A small motor sits in a collar at the end of a gearbox, and something must keep it there. Sizes are from the motor's axis and the rear face of its end cap.

- Motor: 18 g, 20.1 x 15.1 mm. A boss on the rear face is 9.6 mm across and 2 mm long, with one flat 3.7 mm from the axis.
- Collar: two flat faces, 8.7 mm either side of the axis, in line with the motor's 15.1 mm sides. It ends 12.4 mm ahead of the rear face.
- A hook on each face: 5 mm wide and 3.7 mm long at its foot, with its catching edge 18.7 mm ahead of the rear face and 1 mm of room beneath.
- Two 1.1 mm leads run across one flat side of the motor, behind the collar, and must be held against tugs.
- Pull the motor home with at least 5 N, take up tolerances, and come off by hand for lessons.
- 40,000 a year.

A rigid clip would rattle or crack as sizes vary, so I make a U-shaped strap that stretches. It is moulded in TPU, 0.8 mm thick, which slips under the hooks with little room to spare.

The strap is made 0.8 mm too short over legs about 18 mm long, a stretch of 4.5 %. With legs 8.4 mm wide and a modulus near 30 MPa, each leg pulls with about 9 N. How much of that remains after months is to be tested.

Each leg ends in a tab 11.6 mm wide with a 6 mm wide window for the hook. The extra width keeps material on both sides of the window and gives fingers something to lift. The back has a hole shaped to the boss and its flat, inside a ring 15.8 mm across, so the strap can't slide sideways. Behind the collar the legs stand about 1.2 mm off the motor, which keeps the 1.1 mm leads in place but doesn't hold them against tugs. Only the leg's pull presses on them: from the leads it slopes down 1.1 mm over about 8 mm, and 9 N x 1.1 / 8 is about 1.2 N. With friction near 0.4 on both sides, a lead slips at about 1 N. So each lead is also fixed to the motor's can with a 5 mm bead of hot-melt glue, between its solder tab and the strap. The bead grips 3.5 x 5 = 17 mm² of the lead's surface, and at 0.5 MPa, a low figure for such glue, that holds about 8.5 N. It starts at the tab, stops short of the leg and sets before the strap goes on, so the strap still comes off by hand and the leads stay on the motor. The model below doesn't have these beads: it shows only the strap.

The part in CadQuery (millimetres):

```python
"""Motor strap.

The origin is the middle of the back's inner face, on the motor's axis; the legs run toward -x.
Places along x, such as hook_post, count from the gearbox's output axis, 51 mm ahead of the end cap's rear face.
"""

from math import radians, sqrt, tan
import cadquery as cq

lead_in = 0.3
draft, bore_draft = 1, 0.6  # degrees, on moulded walls and in bores
skin = 0.05  # allows for how far a leg's face stands out at its ejector pad
case_t = 18.8
case_rear = 26
collar_t = 17.4
motor_play = 0.2
hook_post = 32.3
can_t = 15.1
can_l = 20
cap_l = 5
cap_edge_r = 0.8
cap_boss_d = 9.6
cap_boss_flat = 3.7
strap_t, strap_w, strap_ring_d = 0.8, 8.4, 15.8
strap_tab_w, strap_tab_from, strap_tab_to = 11.6, 30, 39.2
strap_window_w, strap_window_to, strap_corner_r = 6, 36.8, 1
strap_mark_d, strap_mark_x, strap_mark_h = 3.4, 41, 0.1  # a round ejector pad on each leg
strap_stretch = 0.8  # the strap is this much too short, and pulls the motor home
strap_knee = 43  # up to here the legs stand off the can, over the leads, which are glued to the can


def cap_boss_outline(play=0.0):
    """The motor's rear bearing boss, with its flat toward +z."""
    r, flat = (cap_boss_d + play) / 2, cap_boss_flat + play / 2
    half = sqrt(r**2 - flat**2)
    return cq.Workplane("YZ").moveTo(-half, flat).threePointArc((0, -r), (half, flat)).close()


strap_x = case_rear + can_l + cap_l - strap_stretch / 2  # it lies unstretched, half its stretch into the end cap and half into the hooks


def strap_path(out):
    """One side of the strap's face that lies `out` from the motor, as corners (x, z) from the free end to the back."""
    free, knee = strap_tab_from - strap_x, strap_knee - strap_x
    on_collar = collar_t / 2 + 0.02 + out
    return [(free, on_collar + (knee - free) * tan(radians(bore_draft))), (knee, on_collar), (out, can_t / 2 - 0.1 + out)]


def strap_side(out, radius):
    path = strap_path(out)
    return (
        cq.Workplane("XZ")
        .polyline(path + [(x, -z) for x, z in reversed(path)])
        .close()
        .extrude(strap_tab_w, both=True)
        .edges("|Y")
        .edges(">X")
        .fillet(radius)
    )


def strap_window():
    length = strap_window_to - hook_post - strap_stretch / 2
    return (
        cq.Workplane("XY")
        .center(strap_window_to - strap_x - length / 2, 0)
        .rect(length, strap_window_w)
        .extrude(case_t, both=True)
        .edges("|Z")
        .fillet(lead_in)
    )


free, shoulder, lean = strap_tab_from - strap_x, strap_tab_to - strap_x, tan(radians(draft))
edge = [(free, strap_tab_w / 2), (shoulder, strap_tab_w / 2 - (shoulder - free) * lean), (shoulder, strap_w / 2), (2 * strap_t, strap_w / 2 + shoulder * lean)]
outline = (
    cq.Workplane("XY")
    .polyline(edge + [(x, -y) for x, y in reversed(edge)])
    .close()
    .extrude(case_t, both=True)
    .edges("|Z")
    .filter(lambda e: abs(e.Center().y) > (strap_w + strap_tab_w) / 4)
    .fillet(strap_corner_r)
    .cut(strap_window())
    .union(cq.Workplane("YZ").circle(strap_ring_d / 2).extrude(2 * strap_t, both=True))
)

mark = (
    cq.Workplane("XY")
    .center(strap_mark_x - strap_x, 0)
    .circle(strap_mark_d / 2)
    .extrude(collar_t / 2 + strap_t + skin + strap_mark_h, both=True)
)
strap = (
    strap_side(strap_t, cap_edge_r + strap_t)
    .union(mark)
    .cut(strap_side(0, cap_edge_r))
    .intersect(outline)
    .cut(cap_boss_outline(motor_play).extrude(2 * strap_t, both=True))
)

result = strap
```
